When a draw-out breaker leaves its cradle, a sliding shutter must cover the live contacts. This part covers one row of four openings. Heights are from the level midway between the two rows, x from the middle, depth from the front of the fixed mask it slides on.

- Openings: 84 × 24 mm, centred at height 57, x ±57.5 and ±172.5. Lap them by at least 10 mm above and below when shut.
- Stroke: 35 mm upward to open.
- Guides: 8 mm necks at x ±233, heights 54 and 78; their heads, 14 mm across, leave 3.4 mm over the mask.
- Wedges at x ±235 to ±239 lift it from below, to height 38 when open.
- A spring at each end, x ±244, pulls it down with 4 N shut and 13 N open. When open, the hook is at height 79, depth 7.2.
- When open, insulation comes within 7 mm of the mask for x up to ±216.
- Next to 690 V parts; must not feed a flame.
- 6,000 a year.

Plate, sliding shoes and spring pegs can all come from one mould, in glass-filled PBT of grade V0, which insulates and doesn't feed a flame.

The band is 496 × 46 mm and 3 mm thick. It laps each opening by 11 mm above and below, and runs freely under the 3.4 mm guide heads. A leg at each end reaches down to the wedge and ends in a 3 mm round shoe, so the wedge slides on a curve instead of a sharp edge.

One long slot in each leg takes both necks of that side. The slots are 466 mm apart, and 0.3% of uncertain shrinkage over that length is 1.4 mm. So only one slot guides, at 8.4 mm wide; the other is 11 mm wide and lets the length vary. With a round foot, the spring peg at that end would pass the 14 mm guide heads with only 1.25 mm to spare, so a blade 1.4 mm short could rub there and stick. That foot therefore has a flat 0.5 mm deep on the side toward the heads, which leaves 1.75 mm. Smaller heads won't do: in a blade 1.4 mm short, the wide slot's inner edge lies 6.9 mm from the neck's axis, only just under a 14 mm head.

The spring pegs step from 5.5 to 4 mm, and their feet are cored from behind to avoid a thick lump.

CAD program (FreeCAD, mm):

```python
"""Shutter blade. Drawn open, with y from its rear face, which runs 0.2 mm in front of the mask; the wedges bear on the round shoes under its legs. One slot guides it, and the other lets it shrink and swell."""

import FreeCAD as App
import Part
from FreeCAD import Vector
from math import radians, tan


def row(count, pitch, middle=0):
    return [middle + pitch * (k - (count - 1) / 2) for k in range(count)]


PLAY = 0.2
DRAFT = 0.6
POLE_PITCH, LOWER_Z, UPPER_Z = 115, 97, 211
WALLS = row(5, POLE_PITCH)
MID_Z = (LOWER_Z + UPPER_Z) / 2
BARRIER_T = 6
BAR_T = 20
MASK_SLOT = BAR_T + 4
SHUTTER_T = 3
SHUTTER_LAP = 11
SHUTTER_STROKE, SHUTTER_BAND = MASK_SLOT + SHUTTER_LAP, MASK_SLOT + 2 * SHUTTER_LAP
SHUTTER_FLOAT = 1.5  # of a blade in its second slot, each way
SHUTTER_GUIDES = (54, 78)
SHUTTER_NECK = 8
SHUTTER_PEG = (244, 79)
SHUTTER_PEG_D = 4
SHUTTER_PEG_FLAT = 2.25  # from the peg's axis to the flat on its foot, 0.5 deep
SHUTTER_HOOK = 7
SHUTTER_GUIDE_X = WALLS[-1] + BARRIER_T / 2
SHOE = SHUTTER_STROKE + 3
X, Y = Vector(1, 0, 0), Vector(0, 1, 0)


def lever(x, low, high, r):
    """Two round ends and the tangents between them."""
    a, b = Vector(x - r, 0, low), Vector(x + r, 0, low)
    c, d = Vector(x + r, 0, high), Vector(x - r, 0, high)
    rim = [
        Part.Arc(a, Vector(x, 0, low - r), b).toShape(),
        Part.LineSegment(b, c).toShape(),
        Part.Arc(c, Vector(x, 0, high + r), d).toShape(),
        Part.LineSegment(d, a).toShape(),
    ]
    return Part.Face(Part.Wire(rim)).extrude(Y * SHUTTER_T)


def boss(start, end, d, centre, draft=0):
    """A round boss along y; with draft it narrows toward the end."""
    base, height = Vector(centre[0], start, centre[1]), end - start
    if draft:
        return Part.makeCone(d / 2, d / 2 - height * tan(radians(draft)), height, base, Y)
    return Part.makeCylinder(d / 2, height, base, Y)


inner, outer, top, shoe = SHUTTER_GUIDE_X - 13, SHUTTER_PEG[0] + 4, SHUTTER_GUIDES[1] + SHUTTER_STROKE, SHOE + SHUTTER_T / 2

band_z = UPPER_Z - MID_Z + SHUTTER_STROKE - SHUTTER_BAND / 2
band = Part.makeBox(outer, SHUTTER_T, SHUTTER_BAND, Vector(0, 0, band_z))

# leg with its round shoe
front, back = Vector(inner, 0, shoe), Vector(inner, SHUTTER_T, shoe)
sides = Part.makePolygon([back, Vector(inner, SHUTTER_T, top + 9), Vector(inner, 0, top + 9), front])
sole = Part.Arc(front, Vector(inner, SHUTTER_T / 2, SHOE), back).toShape()
leg = Part.Face(Part.Wire(sides.Edges + [sole])).extrude(X * (outer - inner))

half = band.multiFuse([
    leg,
    boss(SHUTTER_T, SHUTTER_HOOK - 0.5, 5.5, SHUTTER_PEG, draft=DRAFT),
    boss(SHUTTER_HOOK - 0.5, SHUTTER_HOOK + 2.5, SHUTTER_PEG_D, SHUTTER_PEG),
])
half = half.cut(boss(0, SHUTTER_HOOK - 2.5, 2, SHUTTER_PEG, draft=DRAFT))  # cores the peg's foot
blade = half.fuse(half.mirror(Vector(0, 0, 0), X)).removeSplitter()

# flat on the foot beside the wide slot, which clears the guide heads in a short blade
corner = Vector(SHUTTER_PEG[0] - SHUTTER_PEG_FLAT - 1, SHUTTER_T, SHUTTER_PEG[1] - 3)
blade = blade.cut(Part.makeBox(1, SHUTTER_HOOK - SHUTTER_T, 6, corner))

for x, play in ((-SHUTTER_GUIDE_X, PLAY), (SHUTTER_GUIDE_X, SHUTTER_FLOAT)):
    blade = blade.cut(lever(x, SHUTTER_GUIDES[0] - 0.5, top - play, SHUTTER_NECK / 2 + play))

result = blade.removeSplitter()
Part.show(result)
```
